When a survey drone lands, the sensor pod under it touches first, then tips 59° nose-down as its arm folds. This part is the pod's lower guard. Measure from the pod's centre, x forward. The sensor's holder is 21 mm wide. Its flat underside is 18.5 mm down, from x = −40 to x = 1; from there its front face rises forward at 31° from upright, and at the rear it slopes up to 10 mm down at x = −51.5. Pilot holes of 2.3 mm, for 2.9 mm thread-forming screws, enter both its sides at x = −35 and −13, 14.5 mm down, and a 4 mm drain leaves its underside at x = −3. The sensor is a magnetometer, so the screws are titanium. It is 20 mm high, centred, and lies in a pocket that is open on the holder's right side, where foam presses it outward; the guard must keep its lower edge in. Once tipped, the pod may reach 30 mm toward the ground. Touch-down presses with about 20 N, and side knocks reach 10 N. Grass, stones and rain are normal; 100 a year.

The guard has two landing faces, because the pod lies on the ground at two angles. The first is a flat sole, 26 mm below the centre. The second is a front face that slopes at 55°; after the pod has tipped 59° it lies within 4° of flat. Tipped, the guard reaches 25.5 mm toward the ground, inside the 30 mm.

It is printed in PA12, which is tough and needs no tool for 100 a year. The sole is 7.3 mm thick under the holder, and the nose is solid, up to about 15 mm. Walls of 3.05 mm lap both sides of the holder and take the screws, whose 2.4 mm high heads bear 1.8 mm down in 6.2 mm counterbores and stand 0.6 mm proud. Beside the sensor the walls reach up to 6.5 mm below the centre, so the right one laps its lower edge by 3.5 mm. The slot between the walls is 21.3 mm wide: at 21 mm, the same as the holder, two printed parts may jam. Edges are eased so that grass slides off. The 4 mm drain carries on straight through the sole.

The model, in CadQuery:

```python
"""Lower bumper."""

import cadquery as cq

M3_CLEAR = 3.4
HOLDER_WIDE = 21
PRINT_PLAY = 0.3  # between the holder and the slot, both printed
POD_WIDE = 27.4
POD_GAP = 6.5
POD_SCREWS = (-35, -13)
POD_SCREW_Z = 14.5
POD_RIB = 18.5
POD_SEAT = POD_WIDE / 2 - 1.8
POD_LIP = (-49, 12.4)  # where the wall under the holder's rear slope ends, blunt
HEAD_PLUG_Z = -5
POD_DRAIN_X, POD_DRAIN_D = -3, 4  # lets out the rain that runs down inside the pod's arm
POD_OUTLINE = [(-56, -6), (-39, -26), (12, -26), (28, -3), (27, 10), (12, 26), (-39, 26), (-56, 6)]


def outline(points, y, r, inset=0):
    wire = cq.Wire.makePolygon([cq.Vector(x, y, z) for x, z in points], close=True)
    if inset:
        wire = wire.offset2D(-inset, "intersection")[0]
    return wire.fillet2D(r, wire.Vertices())


def tiers(points, levels, r):
    """A body of one outline, set in by so much at each height."""
    wires = [outline(points, y, r, inset) for y, inset in levels]
    return cq.Workplane(obj=cq.Solid.makeLoft(wires, True))


def prism(points, wide):
    return cq.Workplane("XZ").polyline(points).close().extrude(wide / 2, both=True)


def pod_drain():
    low = min(z for _, z in POD_OUTLINE)
    return (
        cq.Workplane("XY", origin=(POD_DRAIN_X, 0, low))
        .circle(POD_DRAIN_D / 2)
        .extrude(HEAD_PLUG_Z - low)
    )


def bumper(shape, keep, room, screw_z):
    half, spots = POD_WIDE / 2, [(x, screw_z) for x in POD_SCREWS]
    levels = [(-half, 2.2), (1 - half, 0.7), (3 - half, 0), (half - 3, 0), (half - 1, 0.7), (half, 2.2)]
    part = (
        tiers(shape, levels, r=2.5)
        .intersect(prism(keep, POD_WIDE))
        .cut(prism(room, HOLDER_WIDE + PRINT_PLAY))
        .cut(cq.Workplane("XZ").pushPoints(spots).circle(M3_CLEAR / 2).extrude(half, both=True))
    )
    for low in (-half, POD_SEAT):
        part = part.cut(
            cq.Workplane("XZ").workplane(offset=low)
            .pushPoints(spots).circle(6.2 / 2).extrude(half - POD_SEAT)
        )
    return part


result = bumper(
    POD_OUTLINE,
    [(-60, -POD_GAP), (-60, -30), (35, -30), (35, 17), (16, 17), (-2, -POD_GAP)],
    [(-60, -POD_LIP[1]), (POD_LIP[0], -POD_LIP[1]), (-40.2, -POD_RIB - 0.2),
     (1.4, -POD_RIB - 0.2), (24.3, 19.4), (-60, 19.4)],
    -POD_SCREW_Z,
).cut(pod_drain())
```
